Please design the support for a 9 inch monitor on a robot, above a flat crosshair unit. Datum: the inner face of an upright steel plate, with depth measured away from it; height from the top of a level steel plate that is welded to it.

- The level plate is 210 deep and 256 long.
- The crosshair unit stands on it, 68 high, between depths 5 and 201. It slides in and out from the front, lengthwise.
- The monitor weighs 5.8 kg. Its four feet stand at depths 24 and 174, and 33 and 213 behind the level plate's front edge; each has an M5 thread from below.
- Its feet should be at height 83.

Allow for twice the monitor's weight, for handling. The steel frame around is welded and then painted. 60 a year.

The monitor needs a floor at height 83 and a second support on the side away from the upright. One sheet with one bend gives both: a top 210 deep, and a wall that goes down to the level plate. Welded to upright and plate, it closes the frame into a box.

I use 3 mm S235, laser-cut and bent at 3 mm radius. The top spans 210 mm between upright and wall. With the monitor's weight doubled, 114 N at mid-span gives 6 N m on 256 x 3² / 6 = 384 mm³, or 16 MPa.

Below the top, 80 mm stay free, 12 more than the unit's height. The wall's inner face is 6 mm from the unit's side. Both ends are left open, so the unit slides in lengthwise.

Four 5.5 mm holes take the monitor's screws from below. A shelf with two walls would need a second bend where the upright already stands.

The part in FreeCAD (millimetres):

```python
"""Shelf, lying on its wall: y is the height above the level plate, z runs from the wall's outer face (depth 210) toward the upright, and x runs forward to the front edge at 360."""

import math
import FreeCAD as App
import Part
from FreeCAD import Vector

CLEAR = {3: 3.4, 4: 4.5, 5: 5.5, 6: 6.6, 8: 9, 10: 11, 12: 13.5, 16: 18}


def grid(us, vs):
    return tuple((u, v) for u in us for v in vs)


def moved(spots, to):
    return tuple((u + to[0], v + to[1]) for u, v in spots)


STAND_Y = -328
STAND_T = 12
SHELF_T = 3
SHELF_R = 3
SHELF_X, SHELF_Z, SHELF_FAR = (104, 360), (724, 810), -106
MONITOR_AT = (242, -217, SHELF_Z[1])
MONITOR_FEET = grid((-95, 85), (-75, 75))
SHELF_H, SHELF_W = SHELF_Z[1] - SHELF_Z[0], SHELF_FAR - STAND_Y - STAND_T


def shelf_section():
    """The far wall is the base; the monitor stands on its flange."""
    x = SHELF_X[0]
    top = SHELF_H - SHELF_T
    outer = SHELF_R + SHELF_T
    pivot = Vector(x, top - outer, outer)
    slant = Vector(0, math.sqrt(0.5), -math.sqrt(0.5))

    p1 = Vector(x, 0, 0)
    p2 = Vector(x, pivot.y, 0)
    p3 = Vector(x, top, pivot.z)
    p4 = Vector(x, top, SHELF_W)
    p5 = Vector(x, top - SHELF_T, SHELF_W)
    p6 = Vector(x, top - SHELF_T, pivot.z)
    p7 = Vector(x, pivot.y, SHELF_T)
    p8 = Vector(x, 0, SHELF_T)
    edges = [
        Part.LineSegment(p1, p2).toShape(),
        Part.Arc(p2, pivot + slant * outer, p3).toShape(),
        Part.LineSegment(p3, p4).toShape(),
        Part.LineSegment(p4, p5).toShape(),
        Part.LineSegment(p5, p6).toShape(),
        Part.Arc(p6, pivot + slant * SHELF_R, p7).toShape(),
        Part.LineSegment(p7, p8).toShape(),
        Part.LineSegment(p8, p1).toShape(),
    ]
    return Part.Face(Part.Wire(edges))


shelf = shelf_section().extrude(Vector(SHELF_X[1] - SHELF_X[0], 0, 0))
holes = [
    Part.makeCylinder(CLEAR[5] / 2, SHELF_T + 2, Vector(x, SHELF_H - 2 * SHELF_T - 1, SHELF_FAR - y), Vector(0, 1, 0))
    for x, y in moved(MONITOR_FEET, MONITOR_AT)
]

result = shelf.cut(holes)
Part.show(result)
```
